A hot-plug fan tray needs a housing at its top end for the control board and rear connector, 3,000 a year. Datum: x from the front panel's top end, y back from its face, z from mid-width.

It fits between shell sides 147.6 apart, holed for flush M3 at x 28.2, y 57/125, and starts at x 20. Clinch standoffs (4.2 holes) carry the board at y/z 23/±61, 59/−61, 86/61, 61/−1.

The connector's 32 × 10 neck, 1.5 long, floats 1 mm at x 32.5, z 56.6, just in front of y 139. It enters from the +z side, which the shell closes. M4 guide pins stand at x 29, z −56 and 33. Mating pushes 50 N; each pin takes 45 N sideways.

A lid (inner face x 44.8) screws on, M3, at y 130.8 beside each pin. M4 screws at x 6.5, z ±47 clamp the panel's ear (back y 0.8) to the chassis (y 2), over 5 × 77 foam at x 8.

The connector's neck leaves 1.5 mm between its shoulders, so 1.2 mm sheet lets it slide with 0.3 mm to spare. The same gauge fills the space between ear and chassis. I take galvanised steel, turret punched and folded.

The end wall carries the board. At the rear it turns into the connector wall, and that wall's free edge turns again into a lip with M3 collars for the lid. The wall is thus held along both edges against the mating push, instead of standing as a cantilever.

The connector slot is 34.4 × 12.4, which gives the neck 1.2 mm a side: the float plus 0.2. It runs out through the wall's +z edge, so the connector slides in before the shell closes it. Pin holes of 4.2 mm centre the M4 studs.

Flanges 12.8 mm high with tapped collars meet the shell's sides. In front, a flange turns outward behind the ear, with 5.5 mm screw holes and a 7 × 80 slot for the foam.

CAD program (CadQuery, mm):

```python
"""End housing. The top end's wall and the connector wall.

x runs along the tray's depth (the datum's y) and y across its width (the datum's z);
z rises into the tray from the end wall's outer face, which is the datum's x 20.
"""

import math

import cadquery as cq

T, FACE_T = 1.2, 0.8
BEND = 2 * T
RELIEF = 2
GAP = 0.2
LIP, LIP_SCREW = 12.8, 8.2                  # screwed flanges: height, and height of the screw
COLLAR_H = {T: 1.2, FACE_T: 1}              # M3 tapped collars in each gauge
M3 = 3
STANDOFF_D = 4.2
HEIGHT = 150
MID = HEIGHT / 2
INNER = MID - T - GAP                       # half the width over the lips that slide between the body's walls
CAPTIVE_IN = 6.5
CAPTIVE_SPAN = 94
EAR_SET, EAR_HOLE, SLOT_W, SLOT_L = 1, 5.5, 7, 80
GASKET_IN = 8
BODY_X0 = 20
TOWER_X1 = 46
TOWER_Y = 139
END_WALL_H = TOWER_X1 - T - BODY_X0
LAMP_EAR = BODY_X0 + T
END_SCREW_YS = (57, 125)
END_LIP_Y0 = 16
BOARD_HOLES = [(23, -61), (23, 61), (59, -61), (86, 61), (61, -1)]
PLUG_X = 32.5
NECK_W = 32
NECK_H = 10
PLUG_FLOAT = 1
PLUG_Z = INNER - PLUG_FLOAT - NECK_W / 2
PLUG_SLOT = (NECK_W + 2 * (PLUG_FLOAT + GAP), NECK_H + 2 * (PLUG_FLOAT + GAP))
PIN_X = 29
PIN_ZS = (-56, 33)
PIN_HOLE = 4.2


def flange(x0, x1, edge, height, turn=0, t=T):
    """A bend and its flange from x0 to x1 with the outer face at y = edge, turned about z."""
    bend = 2 * t
    y0 = edge - bend
    c = math.sqrt(0.5)
    return (
        cq.Workplane("YZ", origin=(x0, 0, 0))
        .moveTo(y0, 0)
        .threePointArc((y0 + bend * c, bend - bend * c), (edge, bend))
        .lineTo(edge, height)
        .lineTo(edge - t, height)
        .lineTo(edge - t, bend)
        .threePointArc((y0 + t * c, bend - t * c), (y0, t))
        .close()
        .extrude(x1 - x0)
        .rotate((0, 0, 0), (0, 0, 1), turn)
    )


def screwed_lip(x0, x1, edge, screw_xs, t=T):
    """A flange with tapped M3 collars drawn inward."""
    screws = cq.Workplane("XZ", origin=(0, edge, 0)).pushPoints([(x, LIP_SCREW) for x in screw_xs])
    depth = t + COLLAR_H[t]
    return (
        flange(x0, x1, edge, LIP, t=t)
        .union(screws.circle((M3 + t) / 2).extrude(depth))
        .cut(screws.circle(M3 / 2).extrude(depth))
    )


def ear_flange(half, reach):
    """Turns out of an end wall behind the faceplate's ear, with holes for the captive screws and the gasket's slot."""
    openings = (
        cq.Workplane("XZ", origin=(0, BEND, 0))
        .pushPoints([(s * CAPTIVE_SPAN / 2, reach - CAPTIVE_IN) for s in (-1, 1)])
        .circle(EAR_HOLE / 2)
        .pushPoints([(0, reach - GASKET_IN)])
        .rect(SLOT_L, SLOT_W)
        .extrude(T)
    )
    return flange(-half, half, BEND, reach - EAR_SET).cut(openings)


half = INNER - BEND
housing = (
    cq.Workplane("XY")
    .moveTo((FACE_T + TOWER_Y) / 2, 0)
    .rect(TOWER_Y - FACE_T - 2 * BEND, 2 * half)
    .pushPoints(BOARD_HOLES)
    .circle(STANDOFF_D / 2)
    .extrude(T)
)

# Two lips that fit between the body's walls
lip = screwed_lip(END_LIP_Y0, TOWER_Y - BEND - RELIEF, INNER, END_SCREW_YS)
housing = housing.union(lip).union(lip.mirror("XZ"))

ear = cq.Plane((FACE_T + BEND, 0, T), (0, -1, 0), (0, 0, -1))
housing = housing.union(ear_flange(half, LAMP_EAR).val().moved(ear.location))

housing = housing.union(flange(T - half, half - T, TOWER_Y, END_WALL_H - BEND, -90))
rim = cq.Plane((TOWER_Y, 0, END_WALL_H - BEND), (0, -1, 0), (-1, 0, 0))
rim_lip = screwed_lip(T - half, half - T, BEND, [-z for z in PIN_ZS])      # screwed to the cover beside each guide pin
housing = housing.union(rim_lip.val().moved(rim.location))

connector_openings = (
    cq.Workplane(cq.Plane((TOWER_Y, 0, -BODY_X0), (0, 1, 0), (-1, 0, 0)))
    .pushPoints([(PLUG_Z, -PLUG_X)])
    .rect(*PLUG_SLOT)
    .pushPoints([(z, -PIN_X) for z in PIN_ZS])
    .circle(PIN_HOLE / 2)
    .extrude(T)
)
housing = housing.cut(connector_openings)

result = housing
```
